One bracket carries the lidar and the depth camera inside a robot's head, and keeps them aligned with each other.

Datum: centre of the lidar's top face, x forward, z up.

- **Lidar:** 65 × 65 mm, hangs below z 0, 0.28 kg with its plug. Four M3 threads at x ±24, y ±18, 6.5 deep.
- **Camera:** 90 × 25 × 25 mm, 0.07 kg. The middle of its back is at x 42.5, z −2, and it looks 48° down. Two M3 threads at y ±22.5; screws may enter 3 mm at most.
- **Head shell:** upright inner face at x −36.2. Two M3 screws come through it from behind at y ±19, z 8.5.
- **Microphone strip:** 50 × 12 mm, stuck on top above the lidar.

The bracket goes in from the front with its sensors already on. Build 2,000 a year.

Every face that locates a sensor runs straight across the head, so one profile can hold them all. I extrude it in 6063-T6, saw it 56 mm wide, drill it and anodise it black. The 48° angle is then in the die and needs no setting.

- The top plate is 3.2 mm thick, with the lidar under it and the microphones above. The sensors' weight bends it with about 160 N·mm, or 1.7 MPa, so strength is ample. Even if that moment acted over the plate's whole free length of about 64 mm, its front would sink by only 0.03 mm and tilt by 0.06°, so stiffness is ample too.
- The foot at the back is 6.5 mm thick, which gives the two M3 screws a full thread.
- The camera's shelf is also 3.2 mm. An M3 × 6 screw then enters the camera by 2.8 mm, under its limit of 3.
- The wall that joins plate and shelf is only 2.3 mm thick. It stands between the lidar's front at x 32.5 and the camera, and clears the lidar by about 0.4 mm.

All sensor holes are 3.4 mm, right through.

The model, in build123d:

```python
"""Sensor bracket, drawn in the robot's trunk frame: the centre of the lidar's top face lies at x -3, y 0, z 442."""

from collections import namedtuple
from build123d import *

X = Vector(1, 0, 0)
Z = Vector(0, 0, 1)
Thread = namedtuple("Thread", "pitch core clear head_d head_h key")  # ISO 4762 socket cap screws
METRIC = {2: Thread(0.4, 1.6, 2.4, 3.8, 2, 1.5), 2.5: Thread(0.45, 2.05, 2.9, 4.5, 2.5, 2), 3: Thread(0.5, 2.5, 3.4, 5.5, 3, 2.5),
          4: Thread(0.7, 3.3, 4.5, 7, 4, 3), 5: Thread(0.8, 4.2, 5.5, 8.5, 5, 4), 6: Thread(1, 5, 6.6, 10, 6, 5), 8: Thread(1.25, 6.8, 9, 13, 8, 6)}


def turned(profile):
    """The body of revolution about Z of a closed list of (radius, z)."""
    with BuildPart() as part:
        with BuildSketch(Plane.XZ):
            Polygon(*profile, align=None)
        revolve(axis=Axis.Z)
    return part.part


Bore = namedtuple("Bore", "at along d depth tap tap_depth sink reamed", defaults=(0, 0, 0, False))


def point_of(place, point):
    return (place * Pos(Vector(point))).position


def way_of(place, way):
    return point_of(place, way) - place.position


DRILL_POINT = 0.3  # of the diameter


def bore_solid(b):
    r, wide = b.d / 2, (b.tap or b.d) / 2
    mouth = [(b.sink / 2, -0.5), (b.sink / 2, 0), (wide, b.sink / 2 - wide)] if b.sink else [(wide, -0.5)]
    threaded = [(wide, b.tap_depth), (r, b.tap_depth)] if b.tap else []
    return turned([(0, -0.5), *mouth, *threaded, (r, b.depth), (0, b.depth + DRILL_POINT * b.d)]).moved(Location(Plane(b.at, z_dir=b.along)))


def tapped(at, along, m, depth):
    return Bore(at, along, METRIC[m].core, depth + 3 * METRIC[m].pitch, m, depth)


def yz(*points):
    return [Vector(0, y, z) for y, z in points]


def xy(*points):
    return [Vector(x, y, 0) for x, y in points]


def both(*points):
    """Points (y, z) and their twins across the middle."""
    return yz(*points, *((-y, z) for y, z in points[::-1] if y))


def oblong(a0, a1, b0, b1):
    return (a0, b0), (a1, b0), (a1, b1), (a0, b1)


LIDAR_AT, LIDAR_HOLES = Vector(-3, 0, 442), (24, 18)
CAMERA_AT = Pos(39.5, 0, 440) * Rot(0, 48, 0)  # middle of its back; it looks along X
BRACKET_WALL, BRACKET_FOOT, BRACKET_WIDE, BRACKET_BACK = 3.2, 6.5, 56, -39.2
BRACKET_SCREWS = both((19, 450.5))
BRACKET_DROP = 2.3  # wall between lidar and camera
LIDAR_SCREWS = xy(*oblong(-LIDAR_HOLES[0], LIDAR_HOLES[0], -LIDAR_HOLES[1], LIDAR_HOLES[1]))  # Livox Mid-360: four M3 on 48 x 36
CAMERA_SCREWS = both((22.5, 0))  # RealSense D435i: two M3, 45 apart, entered 3 at most
BRACKET_BORES = (*(Bore(LIDAR_AT + p + Z * BRACKET_WALL, -Z, METRIC[3].clear, BRACKET_WALL + 0.5) for p in LIDAR_SCREWS),
                 *(Bore(point_of(CAMERA_AT, p), -way_of(CAMERA_AT, X), METRIC[3].clear, BRACKET_WALL + 0.5) for p in CAMERA_SCREWS),
                 *(tapped(p + X * BRACKET_BACK, X, 3, BRACKET_FOOT + 1) for p in BRACKET_SCREWS))


def bracket_section():
    w, top, high = BRACKET_WALL, LIDAR_AT.Z, BRACKET_SCREWS[0].Z + 4.5
    shelf = [point_of(CAMERA_AT, p) for p in ((0, 0, -10), (0, 0, 7), (-w, 0, 7), (-w, 0, -7))]
    drop = shelf[3].X
    foot = [(BRACKET_BACK + BRACKET_FOOT, top + w), (BRACKET_BACK + BRACKET_FOOT, high), (BRACKET_BACK, high), (BRACKET_BACK, top)]
    return [*foot, (drop - BRACKET_DROP, top), (drop - BRACKET_DROP, shelf[0].Z), *((p.X, p.Z) for p in shelf), (drop, top + 1), (drop + 1 - w, top + w)]


def extrusion(section, length, plane=Plane.XZ):
    with BuildPart() as part:
        with BuildSketch(plane):
            Polygon(*section, align=None)
        extrude(amount=length / 2, both=True)
    return part.part


casting = extrusion(bracket_section(), BRACKET_WIDE)
flanks = ()
bores = BRACKET_BORES

tools = [bore_solid(b) for b in bores]
with BuildPart() as part:
    add(casting)
    for at, way, length in flanks:
        with BuildSketch(Plane(at, x_dir=way, z_dir=Z)):
            Rectangle(3, length, align=(Align.MIN, Align.CENTER))
        extrude(amount=60, mode=Mode.SUBTRACT)
    add(tools, mode=Mode.SUBTRACT)

result = part.part
```
